Under the water curtain of a paint booth, this trough catches the water and stores at least 15 litres for the pump, up to an overflow pipe that stands 78 mm above its floor; 150 are needed a year. It hangs between two rails whose faces are 370 mm apart, on two M5 slot nuts in each, 250 mm either side of the middle and 20 mm below the deck's underside, with 640 mm between the side rails at its ends and 300 mm of free height under the deck. Separate end plates close it, and it takes three tank fittings with 26.4 mm threads for drain, overflow and suction, an M16 float switch and an M5 earth stud, all in water with paint and solvent.

Water with solvent in it asks for stainless, so I use 304. Floor and both long walls are one sheet, cut by laser and folded, which leaves only the end plates to weld. It is passivated afterward.

The trough is 370 mm across, so that its walls lie against both rails, 638 mm long and 160 mm deep. Up to the overflow it holds 635 x 368 x 78 mm, about 18 litres. That is 180 N of water, and with 35 N for the trough and its end plates 215 N on four screws, or 54 N each, so 0.8 mm sheet is enough at the walls. The floor will dish a little when full.

Drain, overflow and suction have 27 mm holes in the flat floor. The float's hole is in the front wall, 54 mm up, well below the overflow, so it reports low water. The screw holes are 141 mm up and the earth hole 99 mm up, both above the water.

CAD program (build123d, mm):

```python
"""Sump. z = 0 is the underside of its floor, and y = 0 the machine's middle, 110 mm behind the outside of the front wall.
DECK_Z, FLOAT_Z and the height in SUMP_EARTH_AT count from the ground."""

from build123d import *

WIDTH = 720
DEPTH = 600
PROFILE = 40
HALF = PROFILE / 2
SPAN_X, SPAN_Y = WIDTH - 2 * PROFILE, DEPTH - 2 * PROFILE
DECK_Z = 677
CROSS_RAIL_Y = -130  # under the deck's rear edge
THIN = 0.8
PANEL_GAP = 1
SUMP_DEPTH, SUMP_SCREWS, SUMP_RADIUS = 160, (-250, 250), 3
DRAIN_AT, OVERFLOW_AT, STRAINER_AT, FLOAT_X, FLOAT_Z = (220, 120), (120, 120), (-200, 120), -160, 590
TANK_HOLE = 27
SUMP_EARTH_AT = (230, 635)
CLEARANCE = {3: 3.4, 4: 4.5, 5: 5.5, 6: 6.6, 8: 8.5, 12: 13}
BACK = (0, 1, 0)
UP = (0, 0, 1)
CUT = Mode.SUBTRACT
STANDING = (Align.CENTER, Align.CENTER, Align.MIN)


def facing(point, way, x=None):
    """A place whose z axis points the given way."""
    return Location(Plane(origin=point, z_dir=way, x_dir=x))


def bosses(points, way, d, length, mode=Mode.ADD):
    with Locations(*[facing(p, way) for p in points]):
        Cylinder(d / 2, length, align=STANDING, mode=mode)


def holes(points, way, d, depth):
    bosses(points, way, d, depth, CUT)


def bent_section(points, t, radius, plane):
    """The section of a bent sheet: the points are the sharp corners of one face, and the metal lies to their left."""
    face = [Vector(*p) for p in points]
    ways = [(b - a).normalized() for a, b in zip(face, face[1:])]
    lefts = [Vector(-w.Y, w.X) for w in (ways[0], *ways, ways[-1])]
    back = [p + (a + b) * t / (1 + a.dot(b)) for p, a, b in zip(face, lefts, lefts[1:])]
    with BuildSketch(plane) as sketch:
        Polygon(*face, *back[::-1], align=None)
        for k in range(1, len(face) - 1):
            inner, outer = (back[k], face[k]) if ways[k - 1].cross(ways[k]).Z > 0 else (face[k], back[k])
            fillet(sketch.vertices().sort_by_distance(inner)[0], radius)
            fillet(sketch.vertices().sort_by_distance(outer)[0], radius + t)
    return sketch.sketch


def folded(points, t, length, radius=None, plane=Plane.YZ):
    extrude(bent_section(points, t, radius or t, plane), length / 2, both=True)


INNER_W = SPAN_X - 2 * PANEL_GAP
SUMP_FRONT, SUMP_BACK, SUMP_Z = CROSS_RAIL_Y + HALF, SPAN_Y / 2, DECK_Z + HALF - PANEL_GAP - SUMP_DEPTH

with BuildPart() as part:
    folded([(SUMP_FRONT, SUMP_DEPTH), (SUMP_FRONT, 0), (SUMP_BACK, 0), (SUMP_BACK, SUMP_DEPTH)], THIN, INNER_W, SUMP_RADIUS)
    holes([(x, SUMP_FRONT, DECK_Z - SUMP_Z) for x in SUMP_SCREWS], BACK, CLEARANCE[5], SUMP_BACK - SUMP_FRONT)
    holes([(*p, 0) for p in (DRAIN_AT, OVERFLOW_AT, STRAINER_AT)], UP, TANK_HOLE, THIN)
    holes([(FLOAT_X, SUMP_FRONT, FLOAT_Z - SUMP_Z)], BACK, 16.5, THIN)
    holes([(SUMP_EARTH_AT[0], SUMP_FRONT, SUMP_EARTH_AT[1] - SUMP_Z)], BACK, CLEARANCE[5], THIN)  # above the water

result = part.part
```
